This piece closes a hot-swap server fan module, gives the hand its grip and holds the plug. Datum: fan axis at the module's inlet face, X up, Z with the air, mm.
- Limits: X47, Y±33, Z48; round the plug Z60, Y−26 to −5.
- Carrier face Z0–2: windows 5x6 (X37.3, Y±21.5); notches 1.8 wide, 2.4 deep (X45, Y±14.4).
- Carrier shelf, top X32.5: hooks 6 wide (X30.7–33.6, Y±9.5), catching at Z46.4; tenons 4.5x1.4 (X31.8, Y±16.8). Post 10x1.3 (X20, Y32).
- Carrier base X−33 to −31.4: slots 6.4 wide (Y±14.2, Z44.4–46.4); dovetail slots, neck 2.6, flanks 35° (X−31, Y±25).
- Latch tongue at Y0 bends in to Z3.5, no further than Z4.
- Four Ø7 rubber studs, spigots Ø4.6, 50 square, seat Z44.6.
- Plug 8.6x5.5 (Y−15.7, Z51.8): flange bears at X−21.5, sprung ears catch 3 behind; float ±0.8.
- 40 N fingertip pull; 12 mm finger kept out; 39x10.5 label; V-0; 200,000 yearly.

Pressing the cover on along Z keeps it from wiping over the rubber studs, so cap and outlet guard are one L-shaped moulding in PC-ABS V0.

- **Grip:** two pockets, 12.3 mm deep, with the cap overhanging their walls by up to 1.2 mm. A flat strip beside them takes the label. A star-ribbed sight hole sits in the middle.
- **Pull:** two rigid lugs drop into the windows without bending. Taking all 40 N alone, they would bear at 20 / (5.4 x 1.2) = 3 MPa.
- **Tongue stop:** a rib under the cap starts at Z3.7.
- **Outlet:** guard gaps are 7 mm at most. The plate is drafted, so two spot faces bring all four stud seats to Z44.6. Two ramped feet push the base's loops aside, and dovetails tie the base's corners.
- **Plug:** two fingers leave 0.8 mm of float each way. Bevels of 15° behind them let the ears swing out. The leads enter the plug from above, 8 mm clear of the fingers, and a broad bar in the guard carries the load.

The part in CadQuery (millimetres):

```python
"""Cover. Cap and outlet guard in one; it is pressed straight down on the fan, along its axis."""

import cadquery as cq
from math import acos, cos, hypot, pi, radians, sin, tan

HALF = 33
DEPTH = 48
WALL = 2
DRAFT = 0.5
CAP_X, CAP_T = 45, 2
SLOPE = tan(radians(DRAFT))
PLAY = 0.2  # between mouldings, a side
GAP = 0.1  # between a hook and its hole, on the barb's side
GUARD_D, GUARD_FLATS, DISC_D, RINGS, BAR, BAR_EDGE = 59.5, 57.5, 15.3, (27, 44), 1.5, 0.4
GUARD_RIB = 1.6  # the bars are deeper than the walls by this much
SHELF_X = 30.7
SHELF_T = 1.8
SIDE_DEPTH = 43.5
WINDOW_X = 37.3
WINDOW_Y = 21.5
WINDOW_L = 5
NOTCH_Y, NOTCH_L, NOTCH_W = 14.4, 2.4, 1.8
LUG_TIP, LUG_W = 35.1, 5.4
LUG_T, LUG_H, LUG_LAND = 2, 1.3, 2
POST_X, POST_L = 20, 10  # on the side wall
TENON_Y = 16.8
TENON_W = 4.5
HOOK_Y = 9.5
HOOK_W = 6
HOOK_BARB = 1.1
FOOT_Y = 14.2
FOOT_W = 6
FOOT_L = 1.8
RAMP_W = 0.9
RAMP_H = 1.4
TIE_Y = 25
TIE_W = 2.4
TIE_FLARE = 35
CAP_R, CAP_EDGE, SEAM_Z, SEAM_W = 1.5, 0.8, 44, 0.3
POCKET_MOUTH, POCKET_W, POCKET_SIDE, POCKET_DEEP = 30, 22.5, 9.3, 12.3
POCKET_WALL, POCKET_END_R, POCKET_LIP = 2.2, 0.75, 1.2
STAR_D, STAR_HOLE, STAR_RING_W, STAR_RIBS = 10.2, 4.8, 0.3, 8
STAR_NOSE_AT, STAR_NOSE_R, STAR_TAIL_AT, STAR_TAIL_R = 2.6, 0.7, 4.2, 0.4  # the round ends of a rib
STAR_RIM, STAR_BOSS_D, STAR_BOSS_H = 0.9, 13.5, 1.2  # the dish's depth at its rim, and the pad under it
KEY_H = 6
STOP_Z, STOP_L, STOP_W, STOP_H = 3.7, 11.5, 1.6, 10  # behind the tongue
REAR_X, REAR_Z = -31, 46.4  # end and outer face of the outlet guard
RAIL_Y, RAIL_W = 30.5, 1.4
LAND_D = 8
BRACKET_W, BRACKET_TOP, BRACKET_MOUTH, FINGER_STEP_Y, FINGER_STEP_W = 18, 58.5, 5.4, 5.3, 1
BRACKET_X, BRACKET_T, FINGER_T = -21.5, 3, 1.6
EAR_SEAT_Y, EAR_SEAT_ANGLE = 7, 15  # the bevels behind the bracket
PLUG_Y = -15.7
PLUG_Z = 51.8
PLUG_FLOAT = 0.8
PLUG_W = 8.6
PLUG_H = 5.5
FAN_L = 38
FAN_HOLES = 50
FAN_HOLE_D = 4.5
FAN_Z = 4.3
SHELF_FACE = SHELF_X + SHELF_T
GUARD_TOP = REAR_Z + GUARD_RIB
TOE = REAR_X - FOOT_L
LAND_Z = 2 * FAN_Z + FAN_L - WALL  # the rubber is squeezed alike at both ends of the fan
BASE = (True, True, False)


def rear_face(x):
    """Z of the outlet guard's inner face, which is drafted along X."""
    return SEAM_Z + (CAP_X - x) * SLOPE


def guard_openings():
    """Twenty openings between a disc, two rings and eight spokes."""
    inner, outer = RINGS
    return (
        cq.Sketch()
        .circle(GUARD_D / 2)
        .rect(GUARD_FLATS, GUARD_D + BAR, mode="i")
        .circle((outer + BAR) / 2, mode="s")
        .circle((outer - BAR) / 2)
        .rect(2 * HALF, BAR, angle=45, mode="s")
        .rect(2 * HALF, BAR, angle=135, mode="s")
        .circle((inner + BAR) / 2, mode="s")
        .circle((inner - BAR) / 2)
        .circle(DISC_D / 2, mode="s")
        .rect(2 * HALF, BAR, mode="s")
        .rect(BAR, 2 * HALF, mode="s")
        .clean()
    )


def guard_pad():
    """What deepens a guard's bars, with a collar round them and a cross over the disc."""
    return (
        cq.Sketch()
        .circle(GUARD_D / 2 + BAR)
        .circle(DISC_D / 2 - BAR, mode="s")
        .rect(DISC_D, BAR)
        .rect(BAR, DISC_D)
        .clean()
    )


def pocket(deep):
    return (
        cq.Workplane("XY")
        .moveTo(HALF - POCKET_SIDE, -POCKET_W / 2)
        .lineTo(HALF, -POCKET_MOUTH / 2)
        .lineTo(HALF, POCKET_MOUTH / 2)
        .lineTo(HALF - POCKET_SIDE, POCKET_W / 2)
        .threePointArc((HALF - deep, 0), (HALF - POCKET_SIDE, -POCKET_W / 2))
        .close()
        .val()
    )


def cap_outline():
    """The cap across Y and Z, and the wall of a finger pocket; it overhangs it as a lip for the fingertips."""
    notch = pocket(POCKET_DEEP)
    hollow = pocket(POCKET_DEEP + POCKET_LIP)
    cap = (
        cq.Sketch()
        .rect(2 * HALF, DEPTH)
        .face(notch, mode="s")
        .face(notch.mirror("YZ"), mode="s")
        .vertices()
        .fillet(CAP_R)
    )
    wall = (
        cq.Sketch()
        .face(hollow.offset2D(POCKET_WALL, "intersection")[0])
        .face(hollow, mode="s")
        .rect(2 * (HALF - CAP_R), DEPTH, mode="i")
        .vertices(">X")
        .fillet(POCKET_END_R)
    )
    return cap, wall


def star_rib():
    """A round rib that lies in the star's dish; it swells toward the sight hole, and its nose stands into it."""
    run, rise = STAR_TAIL_AT - STAR_NOSE_AT, CAP_T - STAR_RIM - STAR_RING_W
    length = hypot(run, rise)
    flank = acos((STAR_NOSE_R - STAR_TAIL_R) / length)

    def nose(angle):
        return STAR_NOSE_R * cos(angle), STAR_NOSE_R * sin(angle)

    def tail(angle):
        return length + STAR_TAIL_R * cos(angle), STAR_TAIL_R * sin(angle)

    along = cq.Plane(origin=(CAP_X, 0, DEPTH / 2 + STAR_NOSE_AT), xDir=(rise, 0, run), normal=(0, -1, 0))
    return (
        cq.Workplane(along)
        .moveTo(-STAR_NOSE_R, 0)
        .threePointArc(nose((pi + flank) / 2), nose(flank))
        .lineTo(*tail(flank))
        .threePointArc(tail(flank / 2), tail(0))
        .close()
        .revolve(360, (0, 0, 0), (1, 0, 0))
    )


def lands():
    """Two spot faces at the thick end of the drafted outlet guard, so that the four studs are squeezed alike."""
    return (
        cq.Workplane("XY", origin=(FAN_HOLES / 2, 0, SIDE_DEPTH))
        .rarray(1, FAN_HOLES, 1, 2)
        .circle(LAND_D / 2)
        .extrude(LAND_Z - SIDE_DEPTH)
    )


cap, pocket_wall = cap_outline()
under = cq.Plane(origin=(CAP_X, 0, DEPTH / 2), xDir=(0, 1, 0), normal=(1, 0, 0))
lug_face, arm = WINDOW_X + WINDOW_L / 2 - PLAY, WALL + PLAY
bracket_at = (BRACKET_X + BRACKET_T / 2, PLUG_Y)

# it drops into its window without bending, and its square face carries the pull
lug = (
    cq.Workplane("XZ")
    .polyline([(CAP_X, arm), (lug_face, arm), (lug_face, WALL - LUG_H), (lug_face - LUG_LAND, WALL - LUG_H),
               (LUG_TIP, WALL), (LUG_TIP, arm + LUG_T - PLAY), (CAP_X, arm + LUG_T)])
    .close()
    .extrude(LUG_W / 2, both=True)
    .edges("|Z")
    .edges("<X")
    .fillet(CAP_R)
)

# a broad bar is left to carry the bracket
broad_bar = (
    cq.Workplane("XY", origin=(bracket_at[0], PLUG_Y + (BRACKET_W + BAR - HALF) / 2, SEAM_Z))
    .rect(BRACKET_T + BAR, HALF)
    .extrude(GUARD_TOP - SEAM_Z, taper=DRAFT)
)
drafted = []
for face in guard_openings().faces().vals():
    outline = face.outerWire()
    narrowed = outline.offset2D(-(GUARD_TOP - SEAM_Z) * SLOPE, "intersection")[0]
    drafted.append(cq.Solid.makeLoft([outline.translate(cq.Vector(0, 0, GUARD_TOP)),
                                      narrowed.translate(cq.Vector(0, 0, SEAM_Z))]))
openings = cq.Workplane(obj=cq.Compound.makeCompound(drafted)).cut(broad_bar)

# cap
cover = cq.Workplane(under).placeSketch(cap).extrude(CAP_T).faces(">X").edges().fillet(CAP_EDGE)
cover = cover.union(cq.Workplane(under).circle(STAR_BOSS_D / 2).extrude(-STAR_BOSS_H))

# star: a dish round the sight hole, sunk in a ring
wall, hole, rim = STAR_D / 2, STAR_HOLE / 2, CAP_T - STAR_RIM
dish = (
    cq.Workplane("XZ", origin=(CAP_X, 0, DEPTH / 2))
    .polyline([(-STAR_BOSS_H, 0), (-STAR_BOSS_H, hole), (0, hole), (rim, wall - STAR_RING_W),
               (rim - STAR_RING_W, wall - STAR_RING_W), (rim - STAR_RING_W, wall), (CAP_T, wall), (CAP_T, 0)])
    .close()
    .revolve(360, (0, 0, 0), (1, 0, 0))
)
cover = cover.cut(dish)
rib = star_rib()
for i in range(STAR_RIBS):
    cover = cover.union(rib.rotate((0, 0, DEPTH / 2), (1, 0, DEPTH / 2), i * 360 / STAR_RIBS))

# seam
cover = cover.cut(cq.Workplane("XY", origin=(CAP_X + CAP_T, 0, SEAM_Z)).box(SEAM_W, 2 * HALF, SEAM_W))

# walls of the finger pockets
pocket_walls = cq.Workplane(under).placeSketch(pocket_wall).extrude(SHELF_FACE + PLAY - CAP_X, taper=2 * DRAFT)
cover = cover.union(pocket_walls).union(pocket_walls.mirror("XZ"))

# stop that keeps a finger from bending the tongue too far
stop = (
    cq.Workplane(under)
    .center(0, STOP_Z + (STOP_H - DEPTH) / 2)
    .rect(STOP_W, STOP_H)
    .extrude(-STOP_L, taper=DRAFT)
)
cover = cover.union(stop)
cover = cover.union(lug.translate((0, WINDOW_Y, 0))).union(lug.translate((0, -WINDOW_Y, 0)))

# ribs in the carrier's notches
keys = (
    cq.Workplane("XY", origin=(CAP_X - (NOTCH_L - PLAY) / 2, 0, 0))
    .rarray(1, 2 * NOTCH_Y, 1, 2)
    .box(NOTCH_L - PLAY, NOTCH_W - 2 * PLAY, KEY_H, centered=BASE)
)
cover = cover.union(keys)

# outlet guard
guard = (
    cq.Workplane("XZ")
    .polyline([(TOE + RAMP_W, rear_face(TOE + RAMP_W)), (CAP_X, SEAM_Z), (CAP_X, REAR_Z),
               (TOE, REAR_Z), (TOE, rear_face(TOE) + RAMP_H)])
    .close()
    .extrude(HALF, both=True)
)
pad = cq.Workplane("XY", origin=(0, 0, REAR_Z)).placeSketch(guard_pad()).extrude(GUARD_RIB)
cover = cover.union(guard).union(pad).cut(openings)

# two ramped feet are left at its end
feet = (
    cq.Workplane("XY", origin=(TOE + FOOT_L / 2, 0, SEAM_Z))
    .rarray(1, 2 * FOOT_Y, 1, 2)
    .box(FOOT_L, FOOT_W, GUARD_TOP - SEAM_Z, centered=BASE)
)
toe = (
    cq.Workplane("XY", origin=(TOE + FOOT_L / 2, 0, SEAM_Z))
    .box(FOOT_L, 2 * HALF, GUARD_TOP - SEAM_Z, centered=BASE)
    .cut(feet)
)
cover = cover.cut(toe)
outlet = max(cover.faces(">Z").vals(), key=lambda face: len(face.innerWires()))
cover = cover.newObject([edge for wire in outlet.innerWires() for edge in wire.Edges()]).fillet(BAR_EDGE)

# they tie the base
neck = TIE_W / 2
wide = neck + FOOT_L * tan(radians(TIE_FLARE))
dovetail = (
    cq.Workplane("XY", origin=(REAR_X, TIE_Y, rear_face(REAR_X)))
    .polyline([(0, -neck), (0, neck), (-FOOT_L, wide), (-FOOT_L, -wide)])
    .close()
    .extrude(REAR_Z - rear_face(REAR_X))
)
cover = cover.union(dovetail).union(dovetail.mirror("XZ"))

rails = (
    cq.Workplane("XY", origin=((CAP_X + REAR_X) / 2, 0, REAR_Z))
    .rarray(1, 2 * RAIL_Y, 1, 2)
    .box(CAP_X - REAR_X, RAIL_W, GUARD_RIB, centered=BASE)
)
end_rail = (
    cq.Workplane("XY", origin=(REAR_X + RAIL_W / 2, 0, REAR_Z))
    .box(RAIL_W, 2 * RAIL_Y, GUARD_RIB, centered=BASE)
)
cover = cover.union(rails).union(end_rail).cut(lands())

# holes for the studs, tenons and hooks
lost = (SIDE_DEPTH - WALL) * SLOPE  # the tenons are as thick as the tops of their drafted walls
tenon_x = SHELF_X + (SHELF_T + lost) / 2
hook_l = SHELF_T + HOOK_BARB - PLAY
hook_x = SHELF_FACE + GAP - hook_l / 2
holes = (
    cq.Workplane("XY", origin=(0, 0, SEAM_Z))
    .rarray(FAN_HOLES, FAN_HOLES, 2, 2)
    .circle(FAN_HOLE_D / 2)
    .pushPoints([(tenon_x, -TENON_Y), (tenon_x, TENON_Y)])
    .rect(SHELF_T - lost + 2 * PLAY, TENON_W + 2 * PLAY)
    .pushPoints([(POST_X, HALF - WALL / 2 + PLAY)])
    .rect(POST_L + 2 * PLAY, WALL - 2 * lost + 4 * PLAY)
    .pushPoints([(hook_x, -HOOK_Y), (hook_x, HOOK_Y)])
    .rect(hook_l, HOOK_W + 2 * PLAY)
    .extrude(GUARD_TOP - SEAM_Z)
)
cover = cover.cut(holes)

# bracket: two fingers, under whose tips the plug floats
bracket = (
    cq.Workplane("XY", origin=(*bracket_at, REAR_Z))
    .rect(BRACKET_T, BRACKET_W)
    .extrude(BRACKET_TOP - REAR_Z, taper=DRAFT)
)
plug_room = (
    cq.Workplane("XY", origin=(BRACKET_X, PLUG_Y, PLUG_Z))
    .box(2 * BRACKET_T, PLUG_W + 2 * PLUG_FLOAT, PLUG_H + 2 * PLUG_FLOAT)
)
cover = cover.union(bracket).cut(plug_room)

# each steps down to a thinner tip, with an open mouth between them
step = FINGER_STEP_Y - FINGER_STEP_W
mouth = BRACKET_MOUTH / 2
tips = (
    cq.Workplane("XY", origin=(BRACKET_X, PLUG_Y, PLUG_Z))
    .polyline([(0, -mouth), (FINGER_T, -mouth), (FINGER_T, -step), (BRACKET_T, -FINGER_STEP_Y),
               (BRACKET_T, FINGER_STEP_Y), (FINGER_T, step), (FINGER_T, mouth), (0, mouth)])
    .close()
    .extrude(BRACKET_TOP - PLUG_Z, taper=-DRAFT)
)
cover = cover.cut(tips)

# bevels let the plug's ears swing out behind the fingers, and seat their tips
sill = PLUG_Z - PLUG_H / 2 - PLUG_FLOAT
bevels = (
    cq.Workplane("XY", origin=(BRACKET_X + BRACKET_T, PLUG_Y, sill))
    .polyline([(0, -EAR_SEAT_Y), (0, EAR_SEAT_Y), (-EAR_SEAT_Y * tan(radians(EAR_SEAT_ANGLE)), 0)])
    .close()
    .extrude(BRACKET_TOP - sill, taper=-DRAFT)
)
cover = cover.cut(bevels)

result = cover
```
